- Lower half of a hollow stand. It carries about 12 kg of pressure dryer and holds the bursting disc that releases CO2 at 128 bar.
- Datum: top face of the base, z up. The base has an M16×1.5 hole, 23 mm deep.
- A relief plug enters from above: M16×1.5 thread from z 26 to 42.5, a 14 mm nose ending at z 22, and a hexagon whose underside, at z 45.5, must touch nothing.
- The nose clamps a copper ring (10.2×14 mm, 0.9 mm thick when crushed) on a 14×0.1 mm disc, whose dome hangs 1.5 mm down. Tightening to 30 N·m pulls with about 12 kN.
- Gas arrives through a 2 mm throat and must leave level, toward the right rear. The threads stop at a different angle on each unit.
- Opening the door bends the stand with up to 15 N·m.
- Room: 30 mm radius.
- 120 a year.

This piece is a column, a disc holder and an exhaust in one, turned from 25 mm hexagon brass bar. Eight millimetres of the hexagon stay, so a spanner can hold it while the plug is tightened.

The disc lies on a flat floor at z 21, round an 8 mm bore. That bore goes 10 mm deeper, which gives the torn disc room. A 5 mm side hole lets the gas out; it has six times the throat's area, so the pressure behind it stays near 128/6 = 21 bar. It is marked on a trial assembly and drilled afterwards, because only then is its direction known.

Round the M16 thread the body is 23.5 mm across. The 12 kN pull gives 12,000/233 = 52 MPa there. Bending is worst at the lower stud's 13.9 mm run-out groove: 15,000/264 = 57 MPa if the shoulder helps nothing.

The body ends at z 44.5, 1 mm below the plug's hexagon, so all the tightening force goes into the copper ring.

CAD program (FreeCAD, mm):

```python
"""Pillar body."""

import math

import FreeCAD as App
import Part
from FreeCAD import Vector


class Thread:
    def __init__(self, d, pitch, core):
        self.d = d
        self.pitch = pitch
        self.core = core


M16 = Thread(16, 1.5, 14.5)
EDGE = 0.5
PILLAR_D = 23.5
PILLAR_AF = 25
PILLAR_CORNERS = 28
PILLAR_L = 44.5
FOOT_D = 22.5
FOOT_L = 3
HEX_L = 8
BASE_STUD_L, DISC_Z, PILLAR_TAP_L, OUTLET_D, OUTLET_FLOOR, VENT_D, VENT_Z, VENT_AIM = 22, 21, 21, 8, 11, 5, 14.5, 30


def root(thread):
    """The diameter of a male thread's relief and of its chamfered tip."""
    return round(thread.d - 1.4 * thread.pitch, 1)


def relief(thread, tip, shoulder):
    """The diameter and the two ends of the groove that a male thread runs out into."""
    return root(thread), shoulder + math.copysign(max(round(2 * thread.pitch, 1), 1.4), tip - shoulder), shoulder


def stud(thread, tip, shoulder):
    """The outline of a male thread from its tip to its shoulder, with chamfer and relief."""
    d, end, _ = relief(thread, tip, shoulder)
    return [(d, tip), (thread.d, tip + math.copysign((thread.d - d) / 2, shoulder - tip)), (thread.d, end), (d, end), (d, shoulder)]


def barrel(d, z0, z1, edge=EDGE):
    """The outline of a cylinder with both edges chamfered."""
    return [(d - 2 * edge, z0), (d, z0 + edge), (d, z1 - edge), (d - 2 * edge, z1)]


def turned(outline):
    """Revolves an outline of (diameter, z) about z."""
    points = [Vector(0, 0, outline[0][1])]
    points += [Vector(0, d / 2, z) for d, z in outline]
    points += [Vector(0, 0, outline[-1][1]), points[0]]
    section = Part.Face(Part.makePolygon(points))
    return section.revolve(Vector(0, 0, 0), Vector(0, 0, 1), 360)


def rod(d, z0, z1):
    return Part.makeCylinder(d / 2, abs(z1 - z0), Vector(0, 0, min(z0, z1)))


def tapped(part, thread, mouth, thread_end, floor):
    part = part.cut(rod(thread.d, mouth, thread_end))
    return part.cut(rod(thread.core, mouth, floor))


def flats(part, across, sides, z0, z1):
    """Cuts spanner flats on a turned piece; one of them faces +y."""
    corner_r = across / 2 / math.cos(math.pi / sides)
    angles = [math.radians(90 + (2 * i + 1) * 180 / sides) for i in range(sides)]
    points = [Vector(corner_r * math.cos(a), corner_r * math.sin(a), z0) for a in angles]
    prism = Part.Face(Part.makePolygon(points + points[:1])).extrude(Vector(0, 0, z1 - z0))
    waste = rod(2 * across, z0, z1).cut(prism)
    return part.cut(waste)


PILLAR_BODY = [*stud(M16, -BASE_STUD_L, 0), (FOOT_D, 0), (FOOT_D, FOOT_L), *barrel(PILLAR_CORNERS, FOOT_L, FOOT_L + HEX_L, 1),
               (PILLAR_D, FOOT_L + HEX_L), *barrel(PILLAR_D, 0, PILLAR_L)[2:]]

pillar = turned(PILLAR_BODY)
pillar = flats(pillar, PILLAR_AF, 6, FOOT_L, FOOT_L + HEX_L)
pillar = tapped(pillar, M16, PILLAR_L, PILLAR_L - PILLAR_TAP_L, DISC_Z)
pillar = pillar.cut(rod(OUTLET_D, OUTLET_FLOOR, DISC_Z))

# vents to the right rear: marked on a trial assembly with its vessel, then drilled
aim = math.radians(VENT_AIM)
vent = Part.makeCylinder(VENT_D / 2, PILLAR_D, Vector(0, 0, VENT_Z), Vector(math.cos(aim), math.sin(aim), 0))
pillar = pillar.cut(vent)

result = pillar.removeSplitter()
Part.show(result)
```
